Power, signals and two air lines enter our robot through a panel at the back of its base. Positions are from the panel's centre, seen from outside, right and up, in mm.

- Base: opening 232 × 160, foam seal around it out to 247 × 175; eight M6 threads at (±130, ±93), (0, ±93), (±130, 0).
- Battery hatch at (−59, −12): 122 × 108, opening 98 × 84, eight M4 on a 110 × 96 rectangle's corners and mid-sides.
- Main connector at (62, −32): flange 104 × 70, opening 76 × 44, four M4 at 92 × 58.
- Signal socket M25 × 1.5 at (−85, 62).
- Bus sockets M16 × 1.5 at (76, 64), (96, 32).
- Air fittings M16 × 1.5 at (−26, 64), (23, 64).
- Earth screw M4, from inside, at (40, 26).

IP54; plugs are pulled by hand. 1,500 a year.

Everything that mounts here needs a flat face and a thread, so the panel is one flat sheet with no bends. I take S235 at 4 mm. It gives M4 screws more than five turns and the M16 × 1.5 sockets two and a half, without nuts that a fitter would have to hold from behind. It also stays flat when someone tugs at the main connector.

The outline is 280 × 204 mm, which leaves at least 5.7 mm of sheet between the M6 screws' holes and the edge. Those screws lie outside the foam seal, so no hole leads past it.

Hatch and connector share the lower part, with 8 mm between their edges; the small sockets line up above them.

Laser cutting makes the outline, both windows and the 6.6 mm holes in one setting. The threads are then drilled and tapped in a jig. Paint protects the sheet, and threads that pass through it get sealant. On the inside, a 12 mm circle round the earth thread is masked from the paint, so that the earth terminal lies on bare steel.

The part in build123d (millimetres):

```python
"""Rear panel."""

import math
from typing import NamedTuple
from build123d import *

PLATE = 4
GASKET_ROOM = 2
BOX_REAR = -380
EARTH_AT = (40, 26)
TERMINAL_T = 1
PANEL_Z, PANEL_SIZE = 114, (280, 204)
HATCH_AT = (-59, -12)
HATCH_WINDOW = (98, 84)
MAIN_AT = (62, -32)
MAIN_WINDOW = (76, 44)
REAM_STOCK = 0.25
SOCKET_THREADS, SOCKET_PITCH = {"round": 25, "power": 25, "encoder": 25, "small": 16, "air": 16}, 1.5
PITCH = {3: 0.5, 4: 0.7, 5: 0.8, 6: 1, 8: 1.25, 10: 1.5, 12: 1.75, 16: 2}
CLEARANCE = {3: 3.4, 4: 4.5, 5: 5.5, 6: 6.6, 8: 9, 10: 11, 12: 13.5, 16: 17.5, 20: 22}
HEAD = {3: 5.5, 4: 7, 5: 8.5, 6: 10, 8: 13, 10: 16, 12: 18, 16: 24, 20: 30}  # ISO 4762, class 12.9
WASHERS = {6: (6.4, 12, 1.6), 12: (13, 24, 2.5), 20: (21, 37, 3)}  # ISO 7089; the M12 ones are hardened, 300 HV


def top(z, x=0, y=0):
    return Plane((x, y, z), (1, 0, 0), (0, 0, 1))


def under(z, x=0, y=0):
    return Plane((x, y, z), (1, 0, 0), (0, 0, -1))


def rear(x, y=0, z=0):
    return Plane((x, y, z), (0, -1, 0), (-1, 0, 0))


def grid(width, height, x=0, y=0):
    return [(x + i * width / 2, y + j * height / 2) for i, j in ((1, 1), (-1, 1), (-1, -1), (1, -1))]


def joined(arcs):
    """The face inside corners (one point) and arcs (three points), joined by straight lines."""
    edges = []
    for arc, following in zip(arcs, arcs[1:] + arcs[:1]):
        if len(arc) == 3:
            edges.append(Edge.make_three_point_arc(*arc))
        if (following[0] - arc[-1]).length > 1e-6:
            edges.append(Edge.make_line(arc[-1], following[0]))
    face = Face(Wire(edges))
    return face if face.normal_at().Z > 0 else -face


def outline(corners):
    """A polygon of corners (x, y) or (x, y, radius)."""
    points, arcs = [Vector(*c[:2]) for c in corners], []
    for k, (corner, p) in enumerate(zip(corners, points)):
        if len(corner) == 2 or not corner[2]:
            arcs.append([p])
            continue
        a, b = (points[k - 1] - p).normalized(), (points[(k + 1) % len(points)] - p).normalized()
        half, r = math.acos(a.dot(b)) / 2, corner[2]
        arcs.append([p + a * (r / math.tan(half)), p + (a + b).normalized() * (r / math.sin(half) - r), p + b * (r / math.tan(half))])
    return joined(arcs)


def rounded(x0, x1, y0, y1, r):
    return outline([(x0, y0, r), (x1, y0, r), (x1, y1, r), (x0, y1, r)])


def window(size, at, r):
    return Pos(*at) * rounded(-size[0] / 2, size[0] / 2, -size[1] / 2, size[1] / 2, r)


def turned(corners, plane=Plane.XY):
    """Corners (radius, height[, fillet]) revolved about the plane's normal."""
    return plane.location * Solid.revolve(Plane.XZ.location * outline(corners), 360, Axis.Z)


class Holes(NamedTuple):
    """Holes from a plane down: "drill", "flat" (counterbore), "ream" or "tap"; the core hole of the last two goes on past their depth."""
    name: str
    plane: Plane
    points: list
    d: float
    depth: float
    kind: str = "drill"
    above: float = 0.5
    pitch: float = 0

    @property
    def lead(self):
        return self.pitch or PITCH[self.d]

    @property
    def core(self):
        return self.d - self.lead if self.kind == "tap" else round(self.d) - REAM_STOCK if self.kind == "ream" else self.d

    @property
    def drilled(self):
        return self.depth + (3 * self.lead if self.kind == "tap" else 1 if self.kind == "ream" else 0)

    def tools(self):
        core = [(self.core / 2, -self.drilled), (self.core / 2, -self.depth)] if self.core < self.d else []
        tool = turned([(0, -self.drilled), *core, (self.d / 2, -self.depth), (self.d / 2, self.above), (0, self.above)])
        return [place * tool for place in self.places()]

    def places(self):
        return [self.plane.location * Pos(*p) for p in self.points]

    def threads(self):
        return [{"male": False, "d": self.d, "pitch": self.lead, "from": at.position, "to": (at * Pos(0, 0, -self.depth)).position} for at in self.places()]


class Screws(NamedTuple):
    """A set of screws: the plane that their heads bear on, and the thickness that they clamp."""
    plane: Plane
    points: list
    d: int
    length: float
    grip: float

    def clear(self, name="screw holes", past=1):
        return Holes(name, self.plane, self.points, CLEARANCE[self.d], self.grip + past)

    def sunk(self, name="head seats", above=12):
        return Holes(name, self.plane, self.points, math.ceil(HEAD[self.d] * 1.1), 0, "flat", above)

    def tapped(self, name="threads"):
        return Holes(name, self.plane.offset(-self.grip), self.points, self.d, self.length - self.grip + (3 if self.d > 8 else 2), "tap")

    def under_washers(self):
        """The same set, from the plane that its washers lie on."""
        thickness = WASHERS[self.d][2]
        return self._replace(plane=self.plane.offset(-thickness), length=self.length - thickness, grip=self.grip - thickness)

    def moved(self, place):
        return self._replace(plane=Plane(place * self.plane.location))

    def places(self, link=Location()):
        return [link * self.plane.location * Pos(*p) for p in self.points]


def machine(features):
    """Cuts the features out of the part that is being built."""
    for holes in (False, True):
        if tools := [tool for feature in features if isinstance(feature, Holes) == holes for tool in feature.tools()]:
            add(tools, mode=Mode.SUBTRACT)


PANEL = rear(BOX_REAR, 0, PANEL_Z)
PANEL_SCREWS = Screws(PANEL.offset(PLATE), grid(260, 186) + [(0, 93), (0, -93), (130, 0), (-130, 0)], 6, 16, PLATE)
HATCH_SCREWS = Screws(top(PLATE), grid(110, 96) + [(0, 48), (0, -48), (55, 0), (-55, 0)], 4, 10, PLATE + GASKET_ROOM)
MAIN_SCREWS = Screws(top(PLATE + 5), grid(92, 58, *MAIN_AT), 4, 10, 5)
EARTH_SCREW = Screws(under(-TERMINAL_T, *EARTH_AT), [(0, 0)], 4, 5, TERMINAL_T)


def plate(face, thickness, holes=(), windows=()):
    """A flat piece on z = 0, with round holes (points, diameter) and windows."""
    with BuildPart() as part:
        with BuildSketch():
            add(face)
            for points, d in holes:
                with Locations(*points):
                    Circle(d / 2, mode=Mode.SUBTRACT)
            if windows:
                add(windows, mode=Mode.SUBTRACT)
        extrude(amount=thickness)
    return part.solid()


def socket_holes(plane, sockets):
    return [Holes(f"{kind} sockets", plane, points, SOCKET_THREADS[kind], PLATE + 1, "tap", pitch=SOCKET_PITCH) for kind, points in sockets.items()]


PANEL_SOCKETS = {"round": [(-85, 62)], "small": [(76, 64), (96, 32)], "air": [(-26, 64), (23, 64)]}
PANEL_THREADS = [HATCH_SCREWS.moved(Pos(*HATCH_AT, PLATE + GASKET_ROOM)).tapped("hatch threads"), MAIN_SCREWS.tapped("connector threads"), EARTH_SCREW.tapped("earth thread"),
                 *socket_holes(top(PLATE), PANEL_SOCKETS)]

windows = [window(HATCH_WINDOW, HATCH_AT, 6), window(MAIN_WINDOW, MAIN_AT, 4)]
with BuildPart() as part:
    add(plate(window(PANEL_SIZE, (0, 0), 6), PLATE, [(PANEL_SCREWS.points, CLEARANCE[6])], windows))
    machine(PANEL_THREADS)

result = part.solid()
```
